Covers the cord tensioner on the lid of a sail pack, and carries its adjusting screw. Datum: axis and the lid's top; mm.

- Lid: 106 across, M2 threads at (-38.5, 14), (26.5, 14), (-31.5, -22.5), (21.5, -22.5).
- Cord guide on the axis: 11 across for the first 2 mm, then 9, top at 6.2. Cords leave it toward -x.
- Slider, 19 wide and 5.8 high, with two springs and the cords' knots: from x -43.5 to -14, centred on y = 0. It must slide along x without turning.
- An M2 countersunk screw, 20 long, reaches it from the -x end, 3.5 above the lid, and pulls with up to 148 N.
- A clamp, 9.8 wide, centred on x -13.5, comes down to the lid between y -6.4 and 17.5, and must be reached from above.
- Air inside must escape at launch.
- Free height: 15. Two a year.

The screw's pull goes into the cover's end and back to the lid through four M2 screws: 148/(4 × 2.07) = 18 MPa in shear. That wants a stiff piece, so I mill it from solid 7075 rather than fold it.

It is 7 mm high, hollowed 6 deep from below, with a 1 mm skin. A 19.2 mm channel guides the slider with 0.1 on each side. Its end wall is 3 mm at the screw, enough for the countersink. A wider chamber surrounds the cord guide, and a 2.5 mm slot from there to the front edge lets the air out.

The outline follows what lies beneath: an arc of 49 mm radius on the tensioner's side, 35 on the other, with straight sides at y -26 and 17.5.

On top are a 10 mm opening for the cord guide and a notch, 10 wide and open at the back, for the clamp. Two small keyhole slots flank the centre.

The model, in FreeCAD:

```python
"""Top cover."""

import math

import FreeCAD as App
import Part
from FreeCAD import Vector

CLEAR = {2: 2.4, 2.5: 2.9, 3: 3.4}
SUNK_HEAD = 2.24  # ISO 10642: head over thread
PLAY = 0.1
CORNER_R = 1.5
RIM_Z = 98
EDGE = 0.3
COVER_H, COVER_SKIN, COVER_LEFT_R, COVER_RIGHT_R, COVER_FRONT, COVER_BACK = 7, 1, 49, 35, -26, 17.5
COVER_SCREWS = [(-38.5, 14), (26.5, 14), (-31.5, -22.5), (21.5, -22.5)]
COVER_HOLE = 10
KEYHOLE_AT, KEYHOLE, KEYHOLE_TAIL = (-4.7, 9), (3.5, 4), (4.7, 1.6)
VENT_X, VENT_W = 2.3, 2.5
INSET_X = -13.5
INSET_W = 10
INSET_FRONT = -6.5
CHAMBER, CHANNEL_END = ((-7, -20), (17, 13)), -46
TENSION_Z = RIM_Z + COVER_H / 2
SLIDER = (3.5, 19, 5.8)


def sunk(d):
    """Hole and countersink radius for an ISO 10642 screw."""
    return CLEAR[d] / 2, SUNK_HEAD * d / 2


def sunk_hole(d, at, way, depth):
    """Cutter for a 90 degree countersunk hole that runs from at along way."""
    radius, head = sunk(d)
    hole = Part.makeCylinder(radius, depth, at, way)
    return hole.fuse(Part.makeCone(head, radius, head - radius, at, way))


def rounded_box(x, y, length, width, height, radius):
    """Box on z = 0 with its low corner at x, y and rounded upright edges."""
    box = Part.makeBox(length, width, height, Vector(x, y, 0))
    return box.makeFillet(radius, [e for e in box.Edges if e.BoundBox.ZLength > height / 2])


INSET_L = COVER_BACK - INSET_FRONT

left_back = Vector(-math.sqrt(COVER_LEFT_R**2 - COVER_BACK**2), COVER_BACK, 0)
left_front = Vector(-math.sqrt(COVER_LEFT_R**2 - COVER_FRONT**2), COVER_FRONT, 0)
right_front = Vector(math.sqrt(COVER_RIGHT_R**2 - COVER_FRONT**2), COVER_FRONT, 0)
right_back = Vector(math.sqrt(COVER_RIGHT_R**2 - COVER_BACK**2), COVER_BACK, 0)
outline = Part.Wire([
    Part.Arc(left_back, Vector(-COVER_LEFT_R, 0, 0), left_front).toShape(),
    Part.LineSegment(left_front, right_front).toShape(),
    Part.Arc(right_front, Vector(COVER_RIGHT_R, 0, 0), right_back).toShape(),
    Part.LineSegment(right_back, left_back).toShape(),
])
cover = Part.Face(outline).extrude(Vector(0, 0, COVER_H))
cover = cover.makeChamfer(EDGE, [e for e in cover.Edges if e.BoundBox.ZLength < COVER_H / 2])

# chamber for the cords, channel for the slider, and vent
pocket_h = COVER_H - COVER_SKIN
channel_w = SLIDER[1] + 2 * PLAY
chamber = rounded_box(*CHAMBER[0], CHAMBER[1][0] - CHAMBER[0][0], CHAMBER[1][1] - CHAMBER[0][1], pocket_h, 3)
channel = rounded_box(CHANNEL_END, -channel_w / 2, -CHANNEL_END, channel_w, pocket_h, 2)
vent = Part.makeBox(VENT_W, 1 - COVER_FRONT, pocket_h, Vector(VENT_X - VENT_W / 2, COVER_FRONT - 1, 0))
cover = cover.cut(chamber.multiFuse([channel, vent]).removeSplitter())

# centre opening, keyholes and the notch for the inset
opening = Part.makeCylinder(COVER_HOLE / 2, COVER_H)
x, y = KEYHOLE_AT
keyhole = rounded_box(x - KEYHOLE[0] / 2, y - KEYHOLE[1] / 2, *KEYHOLE, COVER_H, 0.75)
keyhole = keyhole.fuse(rounded_box(x, y - KEYHOLE_TAIL[1] / 2, *KEYHOLE_TAIL, COVER_H, 0.75)).removeSplitter()
inset = rounded_box(INSET_X - INSET_W / 2, INSET_FRONT, INSET_W, INSET_L + 3, COVER_H, CORNER_R)
for cutter in (opening, keyhole, keyhole.rotated(Vector(0, 0, 0), Vector(0, 0, 1), 180), inset):
    cover = cover.cut(cutter)

for x, y in COVER_SCREWS:
    cover = cover.cut(sunk_hole(2, Vector(x, y, COVER_H), Vector(0, 0, -1), COVER_H))
tension_at = Vector(-COVER_LEFT_R, 0, TENSION_Z - RIM_Z)
cover = cover.cut(sunk_hole(2, tension_at, Vector(1, 0, 0), COVER_LEFT_R + CHANNEL_END + 1))

result = cover.removeSplitter()
Part.show(result)
```
